- Covers the right side of a ball-throwing head and closes the gap along the edge of its rolled metal shell.
- Datum: the outlet's centre; x to the right, y back, z up the head's face.
- Steel side wall: outer face at x 172, ending at y 298, with M5 threads behind holes at (y, z) 70, −60; 280, −90; 280, 275.
- A pivot boss, 34 mm across, stands out of the wall at y 108, z 160.
- A steel leg some 40 mm wide, outer face at x 169, runs on behind the wall's end to the shell's back at about z 50.
- The shell's edge lies at x 162. Its outside runs from 32, −260 through corners at 82, −260; 407, −60; 470, 159; 390, 331 to 32, 268, rounded by 80, 180, 180 and 25 mm.
- The front cover ends at y 30.
- A fixed arm passes outside, with its inner face at x 183, while the head tilts by 30°.
- Knocks from balls and hands. 600 a year; little money for tools.

A shallow tray this large, at 600 a year with little tooling money, suits vacuum forming. The sheet is ABS, 3 mm, which takes knocks. The tray is 19 mm deep, with 3° of draft and an 8 mm edge radius, so it leaves its mould and has no sharp rim.

Its flat lies against the steel wall, so the outer face is at x 175. That leaves 8 mm to the passing arm, and more than 5 mm over low button heads. Behind the wall's end at y 298 the tray runs on for some 165 mm. In the middle the steel leg lies 3 mm inside it and catches it; above and below the leg a hard push can bend it in by about 10 mm, onto the shell's edge.

The rim follows the shell's outline at 6.5 mm outside it. It reaches in to x 156 and so laps the shell's edge by 6 mm, with a gap of a little over 3 mm for the spread of two bent parts.

The front is trimmed at y 31, 1 mm behind the front cover. Three 5.5 mm holes take the screws. The 38 mm opening clears the boss by 2 mm all round, so the cover carries no pivot load.

CAD program (OpenSCAD, mm):

```openscad
// Side cover right. Here x is the head's y (back) and y is its z (up the face), both from the outlet's centre; z points out to the right, and z = 0 is the rim, at the head's x 156.

$fn = 240;
eps = 0.01;

CLEAR_5 = 5.5;  // clearance hole for M5
WALL = 3;  // formed ABS covers
DRAFT = 3;

FACE_DEEP = 30;
PIVOT_LOCAL = [108, 160];
SHELL = [  // corners [x, y, radius]
    [FACE_DEEP + 2, -260, 0],
    [82, -260, 80],
    [407, -60, 180],
    [470, 159, 180],
    [390, 331, 25],
    [FACE_DEEP + 2, 268, 0]
];
SIDE_DEEP = 19;
SIDE_EDGE = 8;
SIDE_SCREWS = [[70, -60], [280, -90], [280, 275]];
PIVOT_BOSS = [34, 40, 6];
BOSS_OPENING = PIVOT_BOSS[0] + 4;
ARC_STEPS = 14;

function xy(c) = [c[0], c[1]];
function direction(a, b) = (xy(b) - xy(a)) / norm(xy(b) - xy(a));
function left(u) = [-u[1], u[0]];

// The corner p between directions u and v, moved to the left of both by the same distance.
function inset(p, u, v, by) = xy(p) + (left(u) + left(v)) * by / (1 + u * v);

// The side cover runs on in front, where it is trimmed.
GROW = 6.5;
last = len(SHELL) - 1;
rim = [
    for (k = [0 : last])
        let (
            u = direction(SHELL[max(k - 1, 0)], SHELL[max(k, 1)]),
            v = direction(SHELL[min(k, last - 1)], SHELL[min(k + 1, last)]),
            q = inset(SHELL[k], u, v, -GROW)
        )
        [q[0], q[1], SHELL[k][2] + GROW]
];
ahead = xy(rim[5]) + 45 * direction(rim[4], rim[5]);
side_corners = [
    [-10, rim[0][1], 15],
    rim[1], rim[2], rim[3], rim[4],
    [ahead[0], ahead[1], 15]
];

// Half the section through a round corner of radius r: drafted side, round edge and flat top.
module corner_profile(r, height, edge, wall, below) {
    foot = r - wall / cos(DRAFT);
    top = height - wall;
    round = edge - wall;
    zc = top - round;
    xc = foot - zc * tan(DRAFT) - round / cos(DRAFT);
    polygon(concat(
        [[0, -below], [foot + below * tan(DRAFT), -below]],
        [for (i = [0 : ARC_STEPS])
            let (a = DRAFT + (90 - DRAFT) * i / ARC_STEPS)
            [xc + round * cos(a), zc + round * sin(a)]],
        [[0, top]]
    ));
}

// The body of a formed cover on z = 0, with draft and a round edge. With wall: the room inside it. It runs on by below under z = 0.
module dish(corners, height, edge, wall = 0, below = 0) {
    n = len(corners);
    hull()
        for (k = [0 : n - 1]) {
            p = corners[k];
            u = direction(corners[(k + n - 1) % n], p);
            v = direction(p, corners[(k + 1) % n]);
            translate(inset(p, u, v, p[2]))
                rotate([0, 0, atan2(u[1], u[0]) - 90])
                    rotate_extrude(angle = acos(u * v))
                        corner_profile(p[2], height, edge, wall, below);
        }
}

// Round holes in the open part, each down from its place.
module bore(d, depth, places) {
    for (p = places)
        translate([p[0], p[1], SIDE_DEEP - depth])
            cylinder(d = d, h = depth + eps);
}

difference() {
    dish(side_corners, SIDE_DEEP, SIDE_EDGE);
    translate([FACE_DEEP + 1 - 100, -400, -1])
        cube([100, 800, SIDE_DEEP + 2]);
    dish(side_corners, SIDE_DEEP, SIDE_EDGE, WALL, 10);
    bore(CLEAR_5, 2 * WALL, SIDE_SCREWS);
    bore(BOSS_OPENING, 2 * WALL, [PIVOT_LOCAL]);
}
```
